The rotor of a toy quadcopter is driven through one spur stage, and this is its large gear. Heights count down from the lower face of the rotor's bronze bush, on the rotor axis.

The pinion's axis is 11.25 mm away. It is acetal, module 0.3, 20°, 11 teeth with a profile shift of +0.35, and reaches from 0.9 to 4.4 mm. The ratio wanted is 5.8.

The gear sits on the knurled end of a 2 mm steel shaft, which ends at 3.7 mm and must not slip. Thrust of 0.44 N pulls the gear up against the bush; the shaft needs 0.4 mm of end play. Gear and shaft go in together from below, with the pinion already in place. A wall leaves a radius of 11.3 mm, down to 5.4 mm.

Peak torque is 6 mN m at 5,500 rpm, dry. Make it light. We need 800,000 a year.

Centres of 11.25 mm at module 0.3 make 75 teeth in all, so this gear has 64, a ratio of 5.82. Its shift is −0.35 to balance the pinion's. It measures 19.6 mm over the tips.

Moulded acetal runs dry on both the pinion and the bronze bush. A gate in the middle of the hub's floor keeps the wheel round and the hub free of a weld line.

Tooth force is 6 / 9.6 = 0.63 N. On 1.5 mm of full tooth that is about 5 MPa, so a 1.8 mm face is enough. Behind a 1 mm rim the web thins to 0.9 mm, and six 3 mm holes lighten it.

The hub's blind bore is 3.3 mm deep and 0.05 mm tight on the knurl, over the 2.7 mm between the lead-ins of bore and shaft. Pressed home on its floor, the shaft sets its own height. The hub's top lies 0.4 mm below the bush, which is the end play. The upper tooth ends are chamfered to slide into mesh.

The part in CadQuery (millimetres):

```python
"""Main gear. z points up along the rotor axis, and the bush's lower face lies at z = -6."""

import math
import cadquery as cq

LEAD_IN = 0.3
MODULE = 0.3
GEAR_TEETH = 64
SHIFT = 0.35
BACKLASH = 0.05
BUSH_PROUD = 0.2
TOWER_BOTTOM = -5.8
END_PLAY = 0.4
GEAR_PRESS = 0.05
GEAR_Z, GEAR_FACE, GEAR_WEB, GEAR_HUB_D, GEAR_RIM_D = -9.6, 1.8, 0.9, 3.8, 16.2
GEAR_HUB_BOTTOM, GEAR_HUB_TOP = -10.6, TOWER_BOTTOM - BUSH_PROUD - END_PLAY
GEAR_HOLES, GEAR_HOLE_D, GEAR_HOLE_R = 6, 3, 5.2
SHAFT_WIRE_D = 2
SHAFT_BOTTOM = GEAR_HUB_BOTTOM + GEAR_WEB


def tan(degrees):
    return math.tan(math.radians(degrees))


def polar(radius, degrees):
    return radius * math.cos(math.radians(degrees)), radius * math.sin(math.radians(degrees))


def pin(d, tip, root, draft):
    """A round pin or hole along z, d across at its tip and wider toward its root."""
    length = abs(root - tip)
    return cq.Solid.makeCone(
        d / 2, d / 2 + length * tan(draft), length, cq.Vector(0, 0, tip), cq.Vector(0, 0, root - tip)
    )


def funnel(d, mouth, way):
    """The lead-in of a hole that runs from its mouth up (1) or down (-1)."""
    return pin(d - 0.1, mouth + way * (LEAD_IN + 0.07), mouth - way * 0.1, 35)


def teeth(count, shift, z):
    """An involute spur outline of 20 degrees, with a tooth on +x."""
    pitch = MODULE * count / 2
    base, tip, root = pitch * math.cos(math.radians(20)), pitch + MODULE * (1 + shift), pitch - MODULE * (1.25 - shift)

    def half_angle(radius):
        involute = lambda a: math.tan(a) - a
        thick = MODULE * (math.pi / 2 + 2 * shift * tan(20)) - BACKLASH
        return math.degrees(thick / (2 * pitch) + involute(math.radians(20)) - involute(math.acos(min(base / radius, 1))))

    start = max(base, root)
    radii = [start + (tip - start) * share for share in (0, 0.2, 0.55, 1)]
    step = 360 / count
    outline = cq.Workplane("XY", origin=(0, 0, z)).moveTo(*polar(start, -half_angle(start)))
    for k in range(count):
        middle = 360 * k / count
        outline = (
            outline
            .spline([polar(r, middle - half_angle(r)) for r in radii[1:]], includeCurrent=True)
            .threePointArc(polar(tip, middle), polar(tip, middle + half_angle(tip)))
            .spline([polar(r, middle + half_angle(r)) for r in radii[-2::-1]], includeCurrent=True)
            .threePointArc(polar(root - 0.02, middle + step / 2), polar(start, middle + step - half_angle(start)))
        )
    return outline.close()


def tooth_chamfer(count, shift, end, root):
    """The blank of a gear, chamfered at the end whose teeth slide into mesh."""
    tip = MODULE * (count / 2 + 1 + shift)
    return pin(2 * (tip - LEAD_IN), end, root, 45)


def make_main_gear():
    bore_d = SHAFT_WIRE_D - GEAR_PRESS
    holes = (
        cq.Workplane("XY", origin=(0, 0, GEAR_Z))
        .polarArray(GEAR_HOLE_R, 0, 360, GEAR_HOLES)
        .circle(GEAR_HOLE_D / 2)
        .extrude(GEAR_FACE)
    )
    bore = cq.Workplane("XY", origin=(0, 0, SHAFT_BOTTOM)).circle(bore_d / 2).extrude(GEAR_HUB_TOP - SHAFT_BOTTOM)
    return (
        teeth(GEAR_TEETH, -SHIFT, GEAR_Z)
        .extrude(GEAR_FACE)
        .cut(holes)
        .intersect(cq.Workplane(obj=tooth_chamfer(GEAR_TEETH, -SHIFT, GEAR_Z + GEAR_FACE, GEAR_Z - 1)))
        .cut(cq.Workplane(obj=pin(GEAR_RIM_D, GEAR_Z + GEAR_WEB, GEAR_Z + GEAR_FACE, 5)))
        .union(cq.Workplane(obj=pin(GEAR_HUB_D, GEAR_HUB_TOP, GEAR_Z + 0.5, 1)))
        .union(cq.Workplane(obj=pin(GEAR_HUB_D, GEAR_HUB_BOTTOM, GEAR_Z, 1)))
        .cut(bore)  # blind: the shaft is pressed home on its floor
        .cut(cq.Workplane(obj=funnel(bore_d, GEAR_HUB_TOP, -1)))
    )


result = make_main_gear()
```
